The link between the shoulder and elbow of a six-axis arm that works beside people.

Datum: the arm's long axis; both neighbours are sockets facing each other, mouths 442 mm apart.

- Shoulder socket: 128 mm bore, 16 mm deep; twelve radial M6 screws, 8.5 mm inside the mouth, 30° apart; outside 146 mm
- Elbow socket: 98 mm bore, 13 mm deep; twelve radial M5 screws, 7.2 mm inside; outside 113 mm
- Each socket has a slot for a 5 mm locating pin, 4 mm inside the mouth, both on the same side and midway between two screws
- Power cores and hoses pass inside: 40 mm free
- Load: 333 N m of bending at the shoulder drive's peak
- Splashed; wiped clean by hand
- Ten a year

Two different round ends, a hollow middle and ten pieces a year point to a sand casting in A356 over one core, milled only at its ends. A welded tube would need two turned flanges and would warp.

The middle is a 97 mm tube with a 4 mm wall. At the decorative seams 3.5 mm remains, and 333 N m gives 333,000 / 22,700 = 15 MPa. Casting sets that wall, not strength. The tube flares to 146 and 113 mm, so that it meets the sockets flush.

Each end is a spigot, 0.08 mm smaller than its bore, so it slides in. The radial screws then draw the socket onto it. Their threads are in the spigots' rims, 9 and 7 mm thick. A drilled pin hole at each end fixes the angle between the joints. The narrowest bore is 84 mm, ample for the cables.

CAD program (build123d, mm):

```python
"""Upper arm."""

from dataclasses import dataclass
from functools import cache
from math import dist
from build123d import *

UPPER_ARM = 620
SEAL_GAP = 1.5
BAND_WALL = 1.5
CAST_WALL = 3.5
SEAM = 0.5
COUPLING_SCREWS = 12
KEY_PIN = 5
KEY_PIN_AT = 4
SPIGOT_PLAY = {"Shoulder": 0.08, "Elbow": 0.08, "Wrist": 0.05}  # on the diameter: slip fit of the couplings, which their screws close
SPREADER_H = 9
STANDOFF_H = 5
ROTOR_FLOAT = 1.2
CAN_LIP = 1.5


@dataclass(frozen=True)
class Drive:
    """One size of joint cartridge. z = 0 is the seat of the reducer's flange; the output looks along +z."""
    name: str
    size: int  # strain wave frame size, 100 to 1
    torque: tuple  # rated, and the peak that the drive board allows, N m
    flange: tuple  # diameter, thickness, bolt circle
    m: int  # thread of the flange, output and hub screws; the coupling's are a size larger
    body_d: float
    depth: float
    out: tuple  # output face: height, diameter, bolt circle
    inlet: tuple  # input end: depth, diameter, bolt circle, thread
    shaft: tuple  # hollow input shaft: bore, diameter
    motor: tuple  # stator diameter, stack, length over the windings, stator bore, rotor bore, rim
    bearing: tuple  # behind the rotor
    tube_bearing: tuple  # between cable tube and rotor shaft
    can: tuple  # pilot diameter, rear diameter, flange thickness
    brake: tuple  # thickness, bolt circle
    board: tuple  # diameter, bolt circle, centre hole
    sensor: tuple  # torque sensor: height, inner flange, bore and bolt circle of the outer ring
    hub: tuple  # diameter, height, web, rim, bore of the skirt
    band: tuple  # outside diameter, width, height of the coupling screws
    screws: tuple  # lengths: flange, output, input, coupling, brake, hub
    lead: tuple  # where the motor's leads leave the can: radius, hole, each core
    cap: tuple  # outline from the rim: radius, height
    like: "Drive" = None  # the size whose shaft, brake, encoders, board, sensor, hub and cap it shares

    kin = property(lambda s: s.like or s)
    coupling_m = property(lambda s: s.m + 1)
    spigot_d = property(lambda s: s.hub[0] - SPIGOT_PLAY[s.kin.name])
    out_z = property(lambda s: s.out[0])
    face_z = property(lambda s: s.out_z - SEAL_GAP)
    seat_z = property(lambda s: -s.can[2])
    ledge_z = property(lambda s: s.seat_z - 2 * s.m - 2)
    stack_z = property(lambda s: -s.inlet[0] - 4 - s.motor[1])
    wall_z = property(lambda s: s.stack_z - (s.motor[2] - s.motor[1]) / 2 - 1.5)
    bearing_z = property(lambda s: s.wall_z - s.bearing[2])
    brake_z = property(lambda s: s.bearing_z - ROTOR_FLOAT - CAN_LIP)
    reader_z = property(lambda s: s.brake_z - s.brake[0])
    board_z = property(lambda s: s.reader_z - SPREADER_H - STANDOFF_H)
    tube_ends = property(lambda s: (s.board_z - 2, s.out_z + s.sensor[1]))
    seal_d = property(lambda s: s.flange[0] + 3)
    band_seat = property(lambda s: s.band[0] - 2 * BAND_WALL)
    rim_r = property(lambda s: s.cap[0][0])


SHOULDER = Drive("Shoulder", 32, (178, 333), (147, 11, 132), 5, 115, 32.5, (25, 97, 72), (39.5, 54, 45, 4), (36, 44), (100, 15, 27, 75, 63, 2.5),
                 (60, 78, 10), (30, 55, 9), (121, 108, 4), (14, 94), (92, 82, 32), (12, 6, 86, 97), (128, 16, 6, 9, 116), (146, 16.5, 8.5), (25, 12, 10, 16, 20, 16),
                 (44.5, 6.6, 2.9), ((72, 0), (67, 22), (57, 46), (51, 54), (43, 57)))
ELBOW = Drive("Elbow", 25, (87, 157), (115, 9, 102), 4, 90, 27.5, (21, 76, 57), (33.5, 42, 35.5, 3), (29, 35), (85, 13, 24, 63, 51, 2.2),
              (45, 58, 7), (25, 42, 9), (95, 92, 3), (12, 74), (92, 82, 32), (10, 5, 65, 74), (98, 13, 5, 7, 91), (113, 14.5, 7.2), (20, 10, 8, 12, 20, 12),
              (38, 5.5, 2.4), ((56, 0), (52, 14), (45, 27), (40, 32), (34, 34)))


@dataclass(frozen=True)
class Housing:
    """A T-shaped joint housing: the barrel holds one drive, the neck (along +x) grips the hub or spigot of its neighbour."""
    name: str
    drive: Drive
    grips: Drive
    nose: float  # neck's axis to the next link
    neck: float  # barrel's axis to the neck's mouth
    tail: float  # neck's axis to the cap
    nose_r: float
    belly_r: float
    throat_r: float

    neck_z = property(lambda s: s.drive.out_z - s.nose)
    rim_z = property(lambda s: s.neck_z - s.tail)
    socket = property(lambda s: Pos(s.neck, 0, s.neck_z) * Rot(0, -90, 0))


SHOULDER_HOUSING = Housing("Shoulder housing", SHOULDER, SHOULDER, 84, 98, 74, 77.5, 79, 68)
ELBOW_HOUSING = Housing("Elbow housing", ELBOW, ELBOW, 82, 80, 56, 61.5, 63, 52.5)
UPPER_TUBE_R, UPPER_FLARES = 48.5, (95, 55)
UPPER_LENGTH = UPPER_ARM - SHOULDER_HOUSING.neck - ELBOW_HOUSING.neck
DOWN = (Align.CENTER, Align.CENTER, Align.MAX)
FLIP, CUT = Rot(180, 0, 0), Mode.SUBTRACT
RIGHT = Rot(0, 90, 0)


def outline(points, on=Plane.XY):
    """A closed sketch through the points. (x, y, r) rounds that corner; a list of points is a smooth run."""
    with BuildSketch() as sketch:
        with BuildLine():
            runs = [p if isinstance(p, list) else [p[:2]] for p in points]
            for run, after in zip(runs, runs[1:] + runs[:1]):
                if len(run) > 1:
                    Spline(*run)
                if dist(run[-1], after[0]) > 1e-6:
                    Line(run[-1], after[0])
        make_face()
        for x, y, r in (p for p in points if isinstance(p, tuple) and len(p) == 3):
            fillet(sketch.vertices().sort_by_distance((x, y, 0))[0], r)
    face = sketch.face()
    return on * (face if face.normal_at().Z > 0 else -face)


def turn(points, mode=Mode.ADD, at=Location()):
    """Revolves a half section (radius, height) about z."""
    add(at * Solid.revolve(outline(points, Plane.XZ), 360, Axis.Z), mode=mode)


def circle_of(d, angles, z=0):
    """Places on a bolt circle: at the angles, or so many evenly spaced."""
    angles = [360 * k / angles for k in range(angles)] if isinstance(angles, int) else angles
    return [Rot(0, 0, a) * Pos(d / 2, 0, z) for a in angles]


def holes(places, d, depth):
    """Plain holes, down each place's z."""
    with Locations(*places):
        Cylinder(d / 2, depth, align=DOWN, mode=CUT)


def coupling_screws(s, d):
    """Radial screws of a coupling, whose z runs from the hub into the socket."""
    return [at * RIGHT for at in circle_of(d, [360 * (k + 0.5) / COUPLING_SCREWS for k in range(COUPLING_SCREWS)], s.band[2])]


def key_pin(s, angle=0):
    """On the outside of a spigot, its z pointing away."""
    return Rot(0, 0, angle) * Pos(s.hub[0] / 2, 0, KEY_PIN_AT) * RIGHT


def seam(r, at, on_face=False):
    """A V-groove round a barrel of radius r, or on a flat face."""
    vee = [(-SEAM, 0), (3 * SEAM, 5 * SEAM), (3 * SEAM, -5 * SEAM)]
    turn([(r + b, a) if on_face else (r + a, b) for a, b in vee], CUT, at)


def add_spigot(s, at):
    """A link's end, shaped like a hub."""
    r = s.spigot_d / 2
    turn([(0, 0), (r, 0), (r, s.hub[1] - 0.8), (r - 0.8, s.hub[1]), (0, s.hub[1])], at=at)


def spigot_bore(s):
    return s.hub[0] / 2 - s.hub[3]


UPPER_ENDS = ((SHOULDER, FLIP), (ELBOW, Pos(0, 0, UPPER_LENGTH)))
UPPER_PINS = [at * key_pin(s, angle) for (s, at), angle in zip(UPPER_ENDS, (-90, 90))]


def upper_arm_rows(wall=0):
    (low, high), r, top = UPPER_FLARES, UPPER_TUBE_R - wall, UPPER_LENGTH
    big, small = SHOULDER.band[0] / 2 - UPPER_TUBE_R, ELBOW.band[0] / 2 - UPPER_TUBE_R
    return [(r + big, 3), (r + big * 0.45, low * 0.33), (r + big * 0.11, low * 0.66), (r, low)], [(r, top - high), (r + small * 0.25, top - high / 2), (r + small, top - 3)]


def upper_arm_skin():
    low, high = upper_arm_rows()
    with BuildPart() as skin:
        turn([(0, 0), (low[0][0], 0), low, high, (high[-1][0], UPPER_LENGTH), (0, UPPER_LENGTH)])
        for r, z in (low[-1], high[0]):
            seam(r, Pos(0, 0, z))
    return skin.part


def upper_arm_room():
    (low, high), bottom, top = upper_arm_rows(CAST_WALL + 0.5), -SHOULDER.hub[1], UPPER_LENGTH + ELBOW.hub[1]
    with BuildPart() as room:
        turn([(0, bottom), (spigot_bore(SHOULDER), bottom), (spigot_bore(SHOULDER), low[1][1] - 6), (low[2][0] - 0.6, low[2][1]), low[3], high[0], (spigot_bore(ELBOW), UPPER_LENGTH - 6), (spigot_bore(ELBOW), top), (0, top)])
    return room.part


@cache
def make_upper_arm():
    with BuildPart() as arm:
        add(upper_arm_skin())
        for s, at in UPPER_ENDS:
            add_spigot(s, at)
        add(upper_arm_room(), mode=CUT)
        for (s, at), pin in zip(UPPER_ENDS, UPPER_PINS):
            holes([at * screw for screw in coupling_screws(s, s.hub[0])], s.coupling_m, s.hub[3] + 1)
            holes([pin], KEY_PIN, s.hub[3] + 1)
    return arm.part


result = make_upper_arm()
```
